On a motor shaft, a rotor is pressed on behind a ball bearing, and something must stop it 3.4 mm behind the bearing's inner ring. The shaft is 8 mm in the bearing and for 1.7 mm behind it, then 7 mm from there through the rotor. That ring's face is about 11.5 mm across. A circlip lies just behind the bearing, and its lugs reach in to 5.9 mm from the axis without turning. The stop turns with the shaft at up to 5,000 rpm and takes the pressing force along the axis. The rotor's cup has only 0.8 mm of room ahead of its floor, so the distance matters. 2,000 a year, in a dry motor space.

A plain ring does this, since it only carries a push between two flat faces. It is turned, drilled and parted from free-cutting steel bar in one go, which suits so small a part, and tumbled last.

The length of 3.4 mm sets where the rotor stops. Parting alone leaves a rough end, so one face is ground to length.

The outside is 10 mm. That keeps it on the bearing's inner ring and 0.9 mm clear of the standing circlip lugs. The bore is 8.1 mm, so it slides over the shaft by hand and the wall is 0.95 mm. Nothing else has to hold it, because bearing and rotor shut it in.

The model, in OpenSCAD:

```openscad
// Rotor spacer.

$fn = 96;

JOURNAL_D = 8;
REAR_W = 6;
REAR_AT = 27.4;
STATOR_AT = 31.5;
SHEETS = 12;
SHEET_T = 0.5;
STACK = SHEETS * SHEET_T;
MAGNET_L = 8;
YOKE_CUP = 6.3;
YOKE_AT = STATOR_AT + (STACK - MAGNET_L) / 2;
SPACER_OD = 10;
SPACER_PLAY = 0.1;
SPACER_L = YOKE_AT + YOKE_CUP - REAR_AT - REAR_W;

eps = 0.01;

module band(inner, outer, front, rear) {
    translate([0, 0, front])
        difference() {
            cylinder(d = outer, h = rear - front);
            translate([0, 0, -eps])
                cylinder(d = inner, h = rear - front + 2 * eps);
        }
}

band(JOURNAL_D + SPACER_PLAY, SPACER_OD, 0, SPACER_L);
```
